We need the central pinion of a 5:1 planetary gearbox. It is driven by a hollow hub and drives three planets.

Measure from the hub's front face. The hub has a 10 H7 bore, 13 mm deep, in a 17 mm nose; behind that depth comes the motor shaft's room. The joint must also keep grease from getting through the hub.

The planets have 36 teeth, module 0.5, 20°, and sit on a 15 mm radius, from 1.5 to 13.5 mm ahead of the face. The fixed ring has 96 teeth. Planet teeth are 0.015 mm thin; aim for 0.03 mm of play. The pocket ahead ends at 16.5 mm, and the pinion may creep forward 0.2 mm as the motor warms.

Worst torque is 16.7 Nm, shared by the planets, at up to 4,000 rpm in both directions. 3,000 a year.

The ratio 1 + 96/z = 5 gives 24 teeth, on a 12 mm pitch circle. These teeth see the most contacts, so the pinion is 16MnCr5, case-hardened, with the flanks honed outside afterwards.

A key would weaken so small a shank, so it is pressed in. It is 10.05 mm in diameter and 12.5 mm long, and also plugs the bore against grease. At a loose fit of about 0.025 mm and friction 0.12 it still holds some 36 Nm before roughness losses, against 16.7 Nm. Torsion in the shank is 84 MPa.

The shank lies below the 10.75 mm root circle, so the hob runs out freely. A 15° lead, 0.6 mm long, widens the hub's bore without shaving it.

The teeth are 15 mm long. They overlap the planets by 1.5 mm at each end and leave 1.5 mm to the end of the pocket. The front tooth ends are chamfered.

The part in FreeCAD (millimetres):

```python
"""Sun. The shank's shallow lead widens the hub's bore without shaving it."""

from math import acos, cos, pi, radians, sin, tan
import FreeCAD as App
import Part
from FreeCAD import Vector

LEAD = 0.6
MODULE, PRESSURE_ANGLE, TOOTH_CHAMFER = 0.5, 20, 0.5
THINNER = 0.015
SUN_TEETH = 24
SUN_W, SHANK_D, SHANK_L, SHANK_LEAD_ANGLE = 15, 10, 12.5, 15
SUN_PRESS = 0.05
SHANK_TIP_D = SHANK_D + SUN_PRESS - 2 * LEAD * tan(radians(SHANK_LEAD_ANGLE))

ORIGIN, AXIS = Vector(0, 0, 0), Vector(0, 0, 1)


def half_section(*corners):
    """Half a turned section; a corner is (diameter, z)."""
    points = [Vector(d / 2, 0, z) for d, z in corners]
    return Part.Face(Part.makePolygon(points + points[:1]))


def polar(r, angle):
    """The point at radius r and an angle in radians from +x."""
    return Vector(r * cos(angle), r * sin(angle), 0)


def flank(teeth, r, thinner):
    """The angle at radius r of the involute flank of a tooth that lies on +x."""
    pitch_r, alpha = MODULE * teeth / 2, radians(PRESSURE_ANGLE)
    roll = acos(min(1, pitch_r * cos(alpha) / r))
    return (pi * MODULE / 2 - thinner) / (2 * pitch_r) + tan(alpha) - alpha - tan(roll) + roll


def toothed(teeth, below=1.25, above=1, thinner=THINNER, root_round=0.3):
    """A spur gear's outline; its depth below and above the pitch circle and the root rounding's height are in modules."""
    pitch_r = MODULE * teeth / 2
    root, tip = pitch_r - below * MODULE, pitch_r + above * MODULE
    start = max(root + root_round * MODULE, pitch_r * cos(radians(PRESSURE_ANGLE)))
    foot, middle, corner = [flank(teeth, r, thinner) for r in (start, pitch_r, tip)]
    pitch = 2 * pi / teeth
    edges = []
    for k in range(teeth):
        a = k * pitch
        arcs = (
            (polar(start, a - foot), polar(pitch_r, a - middle), polar(tip, a - corner)),
            (polar(tip, a - corner), polar(tip, a), polar(tip, a + corner)),
            (polar(tip, a + corner), polar(pitch_r, a + middle), polar(start, a + foot)),
            (polar(start, a + foot), polar(root, a + pitch / 2), polar(start, a + pitch - foot)),
        )
        edges += [Part.Arc(*points).toShape() for points in arcs]
    return Part.Wire(edges)


def tooth_chamfer(teeth, z, way):
    """The section that is turned off the teeth's ends at z; way is 1 if the teeth lie above z, -1 if below."""
    tip = MODULE * (teeth + 2)
    section = half_section((tip - 2 * TOOTH_CHAMFER, z), (tip + 2 * TOOTH_CHAMFER, z), (tip + 2 * TOOTH_CHAMFER, z + way * 2 * TOOTH_CHAMFER))
    # Half a pitch round, the turned seam falls in a gap and splits no tooth
    return section.rotated(ORIGIN, AXIS, 180 / teeth)


shank_d = SHANK_D + SUN_PRESS
shank = half_section(
    (0, 0), (0, -SHANK_L), (SHANK_TIP_D, -SHANK_L), (shank_d, LEAD - SHANK_L), (shank_d, 0)
).revolve(ORIGIN, AXIS, 360)

result = (
    Part.Face(toothed(SUN_TEETH))
    .extrude(Vector(0, 0, SUN_W))
    .cut(tooth_chamfer(SUN_TEETH, SUN_W, -1).revolve(ORIGIN, AXIS, 360))
    .fuse(shank)
)
Part.show(result)
```
